On a mulching head, an upright plate carries the hitch pin and a level plate braces it from the front. The corner between them needs stiffening. Take the corner line as the datum: up the upright, forward along the level plate.

- The upright is 15 thick, the level plate 8, both weldable structural steel.
- The pin pulls the upright rearward with 11 kN, at the middle and 66 above the corner; allow double for shock.
- Four stiffeners share it, 130 and 300 to each side of the middle.
- At 130, a window in the level plate begins 135 forward.
- At 300, the upright's top edge is 57 up.
- They stand in the open, among chips and mud.
- 160 a year.

With shock, 22 kN at 66 mm bends the upright with 1.45 kNm. The pin pulls at the middle, so the inner pair takes most of it; reckoned on those two alone, that is 726 Nm each. A plate on edge takes that best, so this is a triangle of 8 mm S355, laser cut and welded along both legs.

The outer pair limits the height: 50 mm leaves 7 mm under the upright's edge for the weld to end. The inner pair limits the length: 115 mm stops 20 mm short of the window. At the upright the cut inner corner leaves a section of 8 x 40 mm, and 726 Nm over 2,133 mm³ gives 340 MPa, within the 355 MPa at which S355 yields. That is close, but it counts the stiffener alone, without the help of the level plate under it. One size therefore serves all four places.

The tips are blunt. The top is 10 mm wide and the toe 6 mm high, so the weld has metal to run round and does not burn away a feather edge.

The inner corner is cut off, 10 mm along each leg. A square one would leave no room for the seam between upright and level plate: on a finished bead the stiffener would not seat. A flat bead with 6 mm legs clears the cut by 2.8 mm, so that seam is run first, without a break. The stiffeners' own welds then run on across it and close the gap to chips and mud.

CAD program (OpenSCAD, mm):

```openscad
// Stock gusset.

$fn = 96;

BRIDGE_T = 8;

// its cut corner clears the seam between upright and level plate
module stock_gusset() {
    rotate([90, 0, 0])
        linear_extrude(BRIDGE_T, center = true)
            polygon([[-10, 0], [0, 10], [0, 50], [-10, 50], [-115, 6], [-115, 0]]);
}

stock_gusset();
```
